In a 1000 W matching box, the 50 ohm input arrives on an 8 mm brass rod and must be joined to the live end of a vacuum capacitor, at 4.5 A rms, 316 V peak and 13.56 MHz. The capacitor's flat end has an M6 thread at its centre; the rod's end face is nominally level with it, 43.5 mm higher and 23 mm to the side, and has an M4 thread. A coil's flat lug, 12 mm wide, is clamped on top by the same M6 screw, the coil's turns pass 13 mm from the rod's centre, and 300 joints are made a year in fan-blown room air.

Two level faces, 49.2 mm apart (√(43.5² + 23²)), need only a flat link. I laser cut it from 1 mm copper, tumble it and plate it with 10 µm of silver, since at 13.56 MHz the current runs in the outer 0.02 mm.

- **Thickness:** the faces are level only within the tolerances of a long rod and a capacitor. A 1 mm strap bends to meet both when its screws are tightened, where a thick bar would pull on the rod.
- **Width:** 20 mm gives a full seat under the coil's lug. With a 10 mm radius round the rod's centre, it stays 3 mm clear of the coil's turns.
- **Holes:** 6.5 mm for the M6 and 4.5 mm for the M4, which leaves some play for lining up.

The ends are round, so no corner points at the coil.

The part in CadQuery (millimetres):

```python
"""Load strap. Joins the feed rod to the load capacitor.

The origin is the centre of the M6 hole, on the capacitor's end face.
In the box x points up, y to the rod's side and z away from the capacitor.
"""

import math

import cadquery as cq

CLEAR = {3: 3.4, 4: 4.5, 6: 6.5}
N_Z = 78.5
FEED_Y = -45
LOAD = (-68, 35)
STRAP_T = 1
LOAD_STRAP_W = 20
FEED_ON_STRAP = (N_Z - LOAD[1], FEED_Y - LOAD[0])

strap = (
    cq.Workplane("XY")
    .pushPoints([(FEED_ON_STRAP[0] / 2, FEED_ON_STRAP[1] / 2)])
    .slot2D(
        math.hypot(*FEED_ON_STRAP) + LOAD_STRAP_W,
        LOAD_STRAP_W,
        math.degrees(math.atan2(FEED_ON_STRAP[1], FEED_ON_STRAP[0])),
    )
    .pushPoints([(0, 0)])
    .circle(CLEAR[6] / 2)
    .pushPoints([FEED_ON_STRAP])
    .circle(CLEAR[4] / 2)
    .extrude(STRAP_T)
)

result = strap
```
